At the undriven end of a belt module, a pulley turns with this axle inside a housing, loaded by both belt strands with up to 1.5 kN and by no torque but bearing friction. The pulley is 14 wide with a 38 H7 bore and a 5 mm keyway; from its middle, the inner faces of two bearings (35 bore, 9 wide) lie at ±9, a 1 mm disc of 35.3 bore and a 1 mm shim of 35.1 bore fill the space between, and the housing's covers start at ±20. The disc must be stopped endways by the axle, the whole axis should stay light enough for one fitter to lift, and 300 axles are needed a year.

Bending is slight. With bearing middles 27 mm apart, 1.5 kN gives 1,500 x 27/4 = 10 Nm, about 3 MPa in a tube of 34.8 outside and 22 inside. So the axle is drilled through at 22 mm, which saves about 110 g, and plain C45 is enough.

It is turned and ground. The middle seat is 38.06 mm over 14 mm, so the pulley shrinks on without play, and its ends are the shoulders for the discs. The journals are 35.01 mm for a light press in the bearings. Between seat and journal a 34.8 mm relief gives the grinding wheel room to run out.

The axle ends at ±19, 1 mm past the bearings and 1 mm short of the covers. The keyway, 3 mm deep, matches the pulley's; 5 mm of wall remains under it.

The part in build123d (millimetres):

```python
"""Idler axle."""

import math
from build123d import *

LEAD_IN, EDGE = 0.5, 0.3        # chamfers on bores and shaft ends; broken edges
PITCH = {3: 0.5, 4: 0.7, 5: 0.8}
PULLEY_W = 14
PULLEY_BORE = 38
FLANGE_T = 1
SHIM_T = 1
BEARING_BORE = 35
BEARING_W = 9
BEARING_Y = PULLEY_W / 2 + FLANGE_T + SHIM_T                        # inner face
RING_Y = BEARING_Y + BEARING_W
HOUSING_W = 54
COVER_RECESS = 3
SEAT_D, JOURNAL_D, JOURNAL_END = PULLEY_BORE + 0.06, BEARING_BORE + 0.01, RING_Y + 1        # s6 and k5
RELIEF_D, AXLE_BORE = 34.8, 22                                      # grinding relief; the idler axle is hollow
STUB_D, STUB_R = 12, 1                                              # stubs of the shafts at the driven end; this axle has none
INPUT_D, INPUT_R, INPUT_FROM, INPUT_END = 10, 0.6, HOUSING_W / 2 - COVER_RECESS, HOUSING_W / 2 + 21
INPUT_KEY = (3, 14, 1.8)                                            # side, length, depth in the shaft
INPUT_THREAD, INPUT_DRILL = 8, 11                                   # M4 in the end of the input shaft; this axle has none
PULLEY_KEY = (5, 12, 3)
KEY_FIT = 0.02
INPUT_KEY_AT = INPUT_END - 8.5
BELOW = (Align.CENTER, Align.CENTER, Align.MAX)
SIDES = (-1, 1)


def shaft_keyway(key, at, d):
    """The seat of a key on the +y side of a shaft along z."""
    side, length, depth = key
    with BuildPart() as keyway:
        with BuildSketch(Plane((0, d / 2 - depth, at), x_dir=(0, 0, 1), z_dir=(0, 1, 0))):
            SlotOverall(length, side - KEY_FIT)
        extrude(amount=side)
    return keyway.part


def blind_hole(plane, d, depth):
    """A drilled hole with its 118 degree point, going in against the plane's normal."""
    with BuildPart() as hole:
        with Locations(plane):
            Cylinder(d / 2, depth, align=BELOW)
        with Locations(plane.offset(-depth)):
            Cone(0, d / 2, d / 2 * math.tan(math.radians(90 - 118 / 2)), align=BELOW)
    return hole.part


def tapped_hole(plane, d, thread, drill):
    """A blind thread, and the core hole below it."""
    with BuildPart() as hole:
        add(blind_hole(plane, d - PITCH[d], drill))
        with Locations(plane):
            Cylinder(d / 2, thread, align=BELOW)
    return hole.part


def shaft_keys(ends):
    """Each key of a shaft with these stub ends: its sizes, its place along the axis, and the diameter there."""
    return [(PULLEY_KEY, 0, PULLEY_BORE)] + [(INPUT_KEY, INPUT_KEY_AT, INPUT_D) for end in ends if end == INPUT_END]


def pulley_shaft(*ends):
    """Pulley seat, two journals, and a stub out to each of the ends."""
    with BuildPart() as shaft:
        Cylinder(JOURNAL_D / 2, 2 * JOURNAL_END)
        chamfer(shaft.edges().filter_by(GeomType.CIRCLE), LEAD_IN)
        Cylinder(SEAT_D / 2, PULLEY_W)
        chamfer(shaft.edges().filter_by(GeomType.CIRCLE).group_by(SortBy.RADIUS)[-1], EDGE)
        with BuildSketch(*[Plane.XY.offset(s * (BEARING_Y + PULLEY_W / 2) / 2) for s in SIDES]):
            Circle(SEAT_D / 2)
            Circle(RELIEF_D / 2, mode=Mode.SUBTRACT)
        extrude(amount=(BEARING_Y - PULLEY_W / 2) / 2, both=True, mode=Mode.SUBTRACT)
        for end in ends:
            root = math.copysign(JOURNAL_END, end)
            steps = [(STUB_D, STUB_R, root, INPUT_FROM), (INPUT_D, INPUT_R, INPUT_FROM, end)] if end == INPUT_END else [(STUB_D, STUB_R, root, end)]
            for d, r, start, stop in steps:
                with BuildSketch(Plane.XY.offset(start)):
                    Circle(d / 2)
                extrude(amount=stop - start)
                fillet(shaft.edges().filter_by(GeomType.CIRCLE).sort_by_distance((0, 0, start))[0], r)
            chamfer(shaft.edges().filter_by(GeomType.CIRCLE).sort_by_distance((0, 0, end))[0], LEAD_IN)
            if end == INPUT_END:
                add(tapped_hole(Plane.XY.offset(end), 4, INPUT_THREAD, INPUT_DRILL), mode=Mode.SUBTRACT)
        for key, at, d in shaft_keys(ends):
            add(shaft_keyway(key, at, d), mode=Mode.SUBTRACT)
    return shaft.part


with BuildPart() as axle:
    add(pulley_shaft())
    Hole(AXLE_BORE / 2)

result = axle.part
```
